At the front of an outdoor robot's flat deck, a camera and two radio antennas need a weatherproof cover that lets radio and the camera's view through; 60 a year.

Measure from the middle of the cover's rear edge on the deck, y forward. The camera is 124 mm wide, 26 mm deep and 46 mm high, centred at y = 111, and looks forward from 33 mm up. The antennas are 60 mm across and 22 mm high, at (±70, 50). A clear pane of 150 × 44 × 2 mm is to be glued in, in front of the camera. Two camera housings, 90 mm wide and 73 mm high, stand against the rear face with their outer sides at x = ±170, and the cover should carry their line on. Tapping screws of 4.2 mm come up through the 2 mm deck, at (±150, 8) and (±105, 132).

Metal would blind the antennas, and 60 a year don't justify a mould, so I print it in PA12 and paint it. Powder printing needs no draft or supports, which suits a closed shell with bosses inside.

The shell is 3 mm thick and open below. Its foot is bedded on the deck in non-setting sealant, to keep the rain out. It starts 340 mm wide and 73 mm high to meet the housings, and narrows toward the front, 150 mm ahead. The front face leans back 25 mm over its height. At the camera's top it is still about 7 mm clear.

The window is centred 33 mm up, on the camera's line. Its rebate is 1.5 mm deep with a 5 mm ledge all round for glue, so the clear opening is 140 × 34 mm.

Four bosses, 12 mm across and 18 mm high, have 3.3 mm holes for the tapping screws; ribs tie the front two to the front wall. The ribs end square and the wall leans, so they meet it only over their top 5 mm and stand up to 4 mm off it at the foot. That leaves 6 × 5 mm of joint on each, enough for a cover of about 0.3 kg. Outer edges, except at the rear and the foot, are rounded at 8 mm. The rear face has two shallow slots between the housings.

The part in CadQuery (millimetres):

```python
"""Hood."""

from math import hypot
import cadquery as cq

SIDES = (-1, 1)  # left, right; the robot drives along +Y


def both(points):
    """Points on the right side, and their mirror images before them."""
    return [(side * x, y) for side in SIDES for x, y in points]


HOOD_HALF = 170
HOOD_HEIGHT = 73
HOOD_WALL = 3
HOOD_R = 8
HOOD_LENGTH, HOOD_NOSE_HALF, HOOD_RAKE = 150, 130, 25
HOOD_SLOT, HOOD_SLOT_Z, HOOD_SLOT_DEPTH = (130, 5), (48, 60), 1.5
HOOD_BOSSES = both([(150, 8), (105, 132)])
BOSS_D, BOSS_HEIGHT = 12, 18
FRONT_PANE = (150, 44)
PANE_SUNK = 1.5
PANE_LAP = 5


def mirrored(half):
    """The right half of an outline, closed by its mirror image."""
    return half + [(-x, y) for x, y in half[::-1]]


def plate(size, radius):
    return cq.Sketch().rect(*size).vertices().fillet(radius)


FRONT_WINDOW = cq.Plane(
    origin=(0, HOOD_LENGTH - HOOD_RAKE * 0.45, HOOD_HEIGHT * 0.45),
    xDir=(1, 0, 0),
    normal=(0, HOOD_HEIGHT, HOOD_RAKE),
)


def window(plane, size):
    """An opening with a rebate for its pane."""
    rebate = cq.Workplane(plane).placeSketch(plate((size[0] + 0.6, size[1] + 0.6), 6.3)).extrude(-PANE_SUNK)
    opening = (
        cq.Workplane(plane)
        .placeSketch(plate((size[0] - 2 * PANE_LAP, size[1] - 2 * PANE_LAP), 3))
        .extrude(-HOOD_WALL - 1)
    )
    return rebate.union(opening)


def hood_body(inset):
    top, far = HOOD_HEIGHT - inset, HOOD_LENGTH - inset * hypot(HOOD_RAKE, HOOD_HEIGHT) / HOOD_HEIGHT
    side_view = (
        cq.Workplane("YZ")
        .polyline([(0, 0), (far, 0), (far - HOOD_RAKE * top / HOOD_HEIGHT, top), (0, top)])
        .close()
        .extrude(HOOD_HALF, both=True)
    )
    return (
        cq.Workplane("XY")
        .polyline(mirrored([
            (HOOD_HALF - inset, inset),
            (HOOD_HALF - inset, 20),
            (HOOD_NOSE_HALF - inset, HOOD_LENGTH + 5),
        ]))
        .close()
        .extrude(top)
        .intersect(side_view, clean=True)
        .edges()
        .filter(lambda e: e.Center().z > 1 and e.Center().y > inset + 1)
        .fillet(HOOD_R - inset)
    )


outer, room = hood_body(0), hood_body(HOOD_WALL)
part = outer.cut(room).cut(window(FRONT_WINDOW, FRONT_PANE))

# blind slots in the rear wall, between the pods
part = part.cut(
    cq.Workplane("XZ")
    .pushPoints([(0, z) for z in HOOD_SLOT_Z])
    .slot2D(*HOOD_SLOT)
    .extrude(-HOOD_SLOT_DEPTH)
)

front_bosses = HOOD_BOSSES[1::2]
rib_length = HOOD_LENGTH - HOOD_WALL - 4 - front_bosses[0][1]
part = part.union(
    cq.Workplane("XY")
    .pushPoints(front_bosses)
    .box(6, rib_length, 16, centered=(True, False, False))
)

# For self-tapping screws of 4.2, from under the deck.
part = part.union(cq.Workplane("XY").pushPoints(HOOD_BOSSES).circle(BOSS_D / 2).extrude(BOSS_HEIGHT))
part = part.cut(cq.Workplane("XY").pushPoints(HOOD_BOSSES).circle(3.3 / 2).extrude(15))

result = part
```
